Two of these members cross a rail cart's frame, one on each side of the battery bay, with their flat sides 580 mm apart; 200 are needed a year. Each spans 1,270 mm between two box beams, with its top 12 mm under the load surface, and holds the edge of a hatch, which covers the first 75 mm from the flat side, and of the deck, which starts at 77 mm; four M12 hatch screws come 50 mm from that side, at 170 and 530 mm each way from mid-span. Up to 166 kN comes down through the hatch, spread along the span; the battery pack, 282 mm high over its lifting lugs, stands on ledges welded under the member, below hatch ribs 100 mm deep, and its cable leaves through an M32 gland 585 mm from mid-span and 138 mm below the top.

Depth comes first. Pack and hatch ribs stack to 382 mm, so a 400 mm section lets the ledges sit directly under it and leaves 18 mm spare. I want a flat side toward the pack and a wide ledge on top for two plate edges. A hot-rolled channel gives both, and needs only a saw cut at each end.

The section is 40c of GB/T 706 in S235: 400 x 104 x 14.5 mm, with tapered flanges 18 mm thick on average. The top flange takes 75 mm of hatch, a 2 mm gap and 27 mm of deck. Bending is 166 kN x 1.27 m / 8 = 26.4 kN m; with about 985 cm3 that is 27 MPa. Flanges as thin as a 14 mm web would do at 31 MPa, but no stock channel of this depth and width has them; 40c is the nearest. Its flange and root radius reach 39 mm down the web, so I ask the designer of the ribs welded to the web on its hollow side to notch them 45 mm deep at the top, not 25, and to cut them 375.5 mm long, not 376, to suit the 14.5 mm web. The model below leaves out the ribs.

The hatch screws have M12 threads through the flange, 19 mm thick there, so no nuts are needed in a closed frame. The threads are tapped after welding. The gland hole goes through the web near one end, and is tapped M32 x 1.5, as the gland's 9 mm thread can't reach a nut behind the web. Both members are cut alike, so one of the two holes isn't used.

The model, in build123d:

```python
"""Battery beam, laid on its flat side, which is z = 0; +y is up in the cart, and the origin is at mid-span and mid-depth."""

from collections import namedtuple
from build123d import *

Channel = namedtuple("Channel", "depth flange wall mean")  # mean: of the tapered flanges' thickness
Gland = namedtuple("Gland", "thread length flats height cable nut_flats nut_height")
DECK_T = 12
DECK_HEIGHT = 560  # above the rail
TRACK = 1480  # wheel centres, for 1435 gauge on 24 kg/m rail
TREAD_D = 350
FLANGE_D = 390
AXLE_Z = FLANGE_D / 2
WHEEL_X = TRACK / 2
RAIL_Z = AXLE_Z - TREAD_D / 2
DECK_Z = RAIL_Z + DECK_HEIGHT
UNDER = DECK_Z - DECK_T
BEAM_T = 25
BEAM_INSIDE = 160
WEB_IN = WHEEL_X - BEAM_INSIDE / 2 - BEAM_T
DEEP = Channel(400, 104, 14.5, 18)  # 40c of GB/T 706
BATTERY_BEAM_Y = 290
HATCH_SCREW_XS, HATCH_SCREW_Y = (-530, -170, 170, 530), 340
FEED_AT = (585, 430)  # the gland's place in the cart, from mid-span and up from the wheel flanges' lowest point: beyond the pack's end, where the unplugged lead hangs clear of the pack
GLAND_32 = Gland(32, 9, 36, 35, 20, 41, 7)
X, Y, Z = Vector(1, 0, 0), Vector(0, 1, 0), Vector(0, 0, 1)


def place(origin, x_dir=X, z_dir=Z):
    return Location(Plane(origin=origin, x_dir=x_dir, z_dir=z_dir))


def channel(size, length):
    """Hot-rolled, along x, its back on z = 0."""
    edge, taper = size.depth / 2, (size.flange - size.wall) / 20  # the flanges' inner faces slope by 1 in 10
    half = [(edge, 0), (edge, size.flange), (edge - size.mean + taper, size.flange), (edge - size.mean - taper, size.wall)]
    with BuildSketch() as section:
        Polygon(*half, *[(-y, z) for y, z in half[::-1]], align=None)
        for side in (-1, 1):
            for (y, z), radius in zip(half[2:], (size.mean / 2, size.mean)):  # at the flange's tip and root
                fillet(section.vertices().sort_by_distance((side * y, z, 0))[0], radius)
    with BuildPart() as beam:
        extrude(Plane.YZ * section.sketch, length / 2, both=True)
    return beam.part


DEEP_Z = UNDER - DEEP.depth / 2  # middle of the deep channels
FEED_HOLE = (-FEED_AT[0], FEED_AT[1] - DEEP_Z)
HATCH_HOLES = [(x, DEEP.depth / 2, HATCH_SCREW_Y - BATTERY_BEAM_Y) for x in HATCH_SCREW_XS]

with BuildPart() as beam:
    add(channel(DEEP, 2 * WEB_IN))
    with Locations(FEED_HOLE):
        Hole(GLAND_32.thread / 2)
    with Locations(*[place(at, X, Y) for at in HATCH_HOLES]):
        Hole(6, DEEP.depth / 2)  # M12, through the top flange only

result = beam.part
```
